Under the impeller of a pool cleaner we need a floor for the pump chamber that also screens the intake from fingers and leaves. Flow is about 4.7 m³/h.

Datum: shaft axis, with z = 0 on the roof of the sealed pod below, mm. The pod has four bosses at radius 53 on the diagonals, drilled for 2.9 mm screws. Their tops are at z 15 at 45° and 225°, and at z 12 at the other two. The impeller is 56 across; its blades end at z 29.8, and its hub, 18 across, reaches down to z 25. The chamber's walls end at z 28.7: a round of radius 43.1, with a duct 29.8 wide running out each way along y. The plate goes up through a round opening of radius 73.5, into which screw ears reach on the diagonals to radius 65.5.

It works in chlorinated water. Quantity: 50,000 a year.

One ABS moulding makes floor, screen and mounting. The deck is 2.5 mm thick with its top at z 28.5, which leaves 0.2 mm under the chamber's walls and 1.3 mm under the blades.

Its radius is 64.5 mm, so it passes the screw ears. Two tongues, 34.6 mm wide, reach out to radius 72.5 and close the ducts from below.

The eye is 42 mm across, with a bevelled lower edge. Round it a skirt drops to 0.3 mm above the pod, with 16 slots about 19 mm wide and 9 mm high. Together they open 27 cm², twice the eye's 14, so the screen throttles the flow little.

Four hollow posts take the screws, with the heads sunk below the deck. They match the unequal bosses, so the plate seats only with its tongues under the ducts.

CAD program (CadQuery, mm):

```python
"""Pump plate. The chamber's floor with its eye; below it a skirt, slotted as the intake grille.

The shaft is the z axis. The pod's roof, the brief's z = 0, is at z = 96 here (MOUNT_Z)."""

from math import cos, radians, sin, tan
import cadquery as cq

THIN_WALL = 2.5
DRAFT = 1.0
CLEARANCE = 3.2
HEAD_ROOM = 6.2
DIAGONALS = (45, 135, 225, 315)
OPENING_R = 73.5
MOUNT_Z = 96
OUTLET_W = 28.6
DECK_Z, DECK_R, EYE_R, DECK_POST_R, DECK_POST_Z = 122, 64.5, 21, 53, 108
DECK_POSTS = {a: DECK_POST_Z + (3 if a % 180 == 45 else 0) for a in DIAGONALS}  # angle: height; two are higher, so the plate seats only with its tongues under the ducts
DECK_TOP = DECK_Z + THIN_WALL


def lean(height, angle=DRAFT):
    return abs(height) * tan(radians(angle))


def polar(r, angle):
    return r * cos(radians(angle)), r * sin(radians(angle))


def turned(*corners):
    """A section (r, z) revolved about z."""
    return cq.Workplane("XZ").polyline(corners).close().revolve(360, (0, 0), (0, 1))


def post(d, z0, z1, angle=DRAFT):
    """A boss or core pin, d across at z0, that narrows toward z1."""
    return turned((0, z0), (d / 2, z0), (d / 2 - lean(z1 - z0, angle), z1), (0, z1))


def ring_rib(inner, outer, z0, z1, angle=DRAFT):
    """A round wall with its root at z0, and these radii at its tip, z1."""
    more = lean(z1 - z0, angle)
    return turned((inner - more, z0), (outer + more, z0), (outer, z1), (inner, z1))


foot = MOUNT_Z + 0.3
deck = cq.Workplane("XY", origin=(0, 0, DECK_Z))
plate = (
    deck.rect(OUTLET_W + 6, 2 * OPENING_R).extrude(THIN_WALL)
    .intersect(deck.circle(OPENING_R - 1).extrude(THIN_WALL))
    .union(deck.circle(DECK_R).extrude(THIN_WALL))
    .union(ring_rib(DECK_R - 3.6, DECK_R - 2.2, DECK_Z + 1, foot))
)

slots = (
    cq.Workplane("XY", origin=(0, 0, foot - 1))
    .polarArray(DECK_R - 3, 11.25, 360, 16)
    .rect(12, 19.5)
    .extrude(10, taper=3)
)
eye = turned((0, DECK_Z - 1), (EYE_R + 1.5, DECK_Z - 1), (EYE_R + 1.5, DECK_Z), (EYE_R, DECK_Z + 1.5), (EYE_R, DECK_TOP + 1), (0, DECK_TOP + 1))
plate = plate.cut(slots).cut(eye)

for angle, z in DECK_POSTS.items():
    at = (*polar(DECK_POST_R, angle), 0)
    plate = (
        plate.union(post(HEAD_ROOM + 4.4, DECK_Z + 1, z).translate(at))
        .cut(post(HEAD_ROOM + 0.6, DECK_TOP + 1, z + 2).translate(at))
        .cut(post(CLEARANCE, z - 1, DECK_TOP, 0).translate(at))
    )

result = plate
```
